- The window in the chest of a toy robot: it should glow all over, and not show the single lamp behind it.
- Sits in an oval pocket of a rim: 27.4 wide, 30.1 high, 1.4 deep. The pocket's ledge leaves an opening of 26.2 × 28.8.
- Datum: the ledge. A 3 mm LED points at the window's middle, its tip 5.1 behind the ledge.
- Free space in front.
- Must survive the toy's fall from 1 m onto its chest, and offer no edge to a fingernail.
- Indoor use, by children from three years.
- 200,000 a year.

One lamp 5 mm behind a plain pane would show as a bright point. I cover the front with small cones on a 3 mm grid, 53 in all, each standing 0.5 mm out of the surface, to scatter the light. They stop short of the edge, which leaves a smooth border.

The cones alone don't hide the lamp. Each is 1.6 mm across at the surface, so together they cover only a sixth of the front, and in a clear lens the 3 mm lamp would show through the smooth pane round the middle one. So the lens is moulded in milky, light-diffusing polycarbonate, which scatters the light between the cones too. That alone doesn't make the window glow all over: the rim lies 13 mm out and the lamp only 5 mm behind, so even a lamp that shines alike all ways gives the rim only a twentieth of the middle's light, (5.1/14)³, and a common 3 mm LED throws most of its light straight ahead. So I ask the lamp's designer for a wide-angle 3 mm LED, of about 120°, and the rim's designer for a room that is white on its wall and floor behind the ledge, to throw light out to the rim. The middle will still be the brightest; a first moulding, held over that lamp in its white room, must show whether the rim glows enough.

Polycarbonate takes the fall, and is sold in light-diffusing grades. It is injection moulded, with the cones pointing the way the mould opens, so they need no slides.

The outline is 27.3 × 30.0 mm, 0.05 clear all round in the pocket, which suits a glued seat. The edge is 1.4 mm thick, as deep as the pocket, so nothing stands up for a nail to catch. From there the front domes to 2.6 mm in the middle. The back is flat on the ledge, and a 0.3 mm chamfer round it eases the lens in.

The part in build123d (millimetres):

```python
"""Chest lens, of milky, light-diffusing polycarbonate."""

import math
from build123d import *

CHEST_R = 14.8
CHEST_OVAL = 1.1


def oval(shape, stretch=CHEST_OVAL):
    """A round about z, stretched along y."""
    return shape.transform_geometry(Matrix([[1, 0, 0, 0], [0, stretch, 0, 0], [0, 0, 1, 0], [0, 0, 0, 1]]))


r, high = CHEST_R - 1.15, 2.6
with BuildPart() as round_lens:
    with BuildSketch(Plane.XZ):
        with BuildLine():
            Polyline((0, high), (0, 0), (r - 0.3, 0), (r, 0.3), (r, 1.4))
            TangentArc((0, high), (r, 1.4), tangent=(1, 0))
        make_face()
    revolve(axis=Axis.Z)
with BuildPart() as lens:
    add(oval(round_lens.part))
    spots = [(3 * i, 3 * j, math.hypot(3 * i, 3 * j / CHEST_OVAL)) for i in range(-4, 5) for j in range(-4, 5)]
    with Locations(*[(x, y, high - (high - 1.4) * (out / r) ** 2) for x, y, out in spots if out < r - 1.6]):  # dots
        Cone(1.3, 0.3, 1)

result = lens.part
```
